A pneumatic cylinder that works a sorting flap pivots outside a chute's 3 mm side wall, and this part holds the pivot. Take the pivot's axis, square to the wall, as datum: the cylinder's eye is 16 mm wide, its middle is 38 mm from the wall's outer face, and it turns on an 8 mm shoulder screw with an M6 thread; the cylinder's 27 mm body starts 12 mm from the axis and runs toward the flap, swinging about 2°. The wall has two 5.5 mm holes 24 and 40 mm toward the flap and 7 mm below the axis, and its top edge is 6 mm above the axis. The cylinder pushes with 188 N and pulls with 158 N; four are built each year.

The eye's near side is 38 − 8 = 30 mm from the wall, so the pivot needs a post that high. The wall's holes, though, lie under the cylinder's body, whose near side is only 24.5 mm out. The block is therefore stepped: a base 14 mm thick, which clears the body by 10.5 mm, and a post 29.8 mm high, which leaves the eye 0.2 mm free.

The post stops 10 mm from the axis, 2 mm short of the body. The base is 60 × 28 mm and sits 7 mm low, in line with the wall's screws.

It is milled from S235 flat bar and painted. The post has an M6 thread 13 mm deep, and the base two M5 threads. Pulling is the worse case: 158 × 38 = 6 N m tips the block about its far end and puts about 225 N on the nearer screw, which is little for an M5.

The model, in FreeCAD:

```python
"""Eye block. Its origin lies on the cylinder's pivot, in the chute's wall."""

import FreeCAD as App
import Part
from FreeCAD import Vector

PZ = Vector(0, 0, 1)
PITCH = {4: 0.7, 5: 0.8, 6: 1, 8: 1.25, 10: 1.5, 12: 1.75, 16: 2}
CHUTE_HALF = 78
CHUTE_T = 3
CRANK_X = -119
EYE_BLOCK_SCREWS, EYE_BLOCK_DROP = (-24, -40), 7


def block(x0, x1, y0, y1, z0, z1):
    corner = Vector(min(x0, x1), min(y0, y1), min(z0, z1))
    return Part.makeBox(abs(x1 - x0), abs(y1 - y0), abs(z1 - z0), corner)


def holes(shape, points, out, d, depth):
    """Plain holes in the face that looks toward out."""
    for p in points:
        shape = shape.cut(Part.makeCylinder(d / 2, depth, Vector(*p), out * -1))
    return shape


def tapped(shape, points, out, d, depth, pitch=None):
    """Blind threads, with the tap drill's hole under them."""
    pitch = pitch or PITCH[d]
    r, drilled = (d - pitch) / 2, depth + 2 * pitch
    down = out * -1
    for p in points:
        p = Vector(*p)
        thread = Part.makeCylinder(d / 2, depth, p, down)
        drill = Part.makeCylinder(r, drilled, p, down)
        tip = Part.makeCone(r, 0, 0.6 * r, p + down * drilled, down)
        shape = shape.cut(thread.multiFuse([drill, tip]))
    return shape


FLAP_BLOCK_X = CHUTE_HALF + CHUTE_T
EYE_BLOCK_H = -FLAP_BLOCK_X - CRANK_X - 8.2

mount = block(-12, 48, -14 - EYE_BLOCK_DROP, 14 - EYE_BLOCK_DROP, 0, 14)
mount = mount.fuse(block(-12, 10, -14 - EYE_BLOCK_DROP, 14 - EYE_BLOCK_DROP, 0, EYE_BLOCK_H)).removeSplitter()
mount = tapped(mount, [(0, 0, EYE_BLOCK_H)], PZ, 6, 13)
mount = holes(mount, [(-y, -EYE_BLOCK_DROP, 14) for y in EYE_BLOCK_SCREWS], PZ, 5, 14)

result = mount.removeSplitter()
Part.show(result)
```
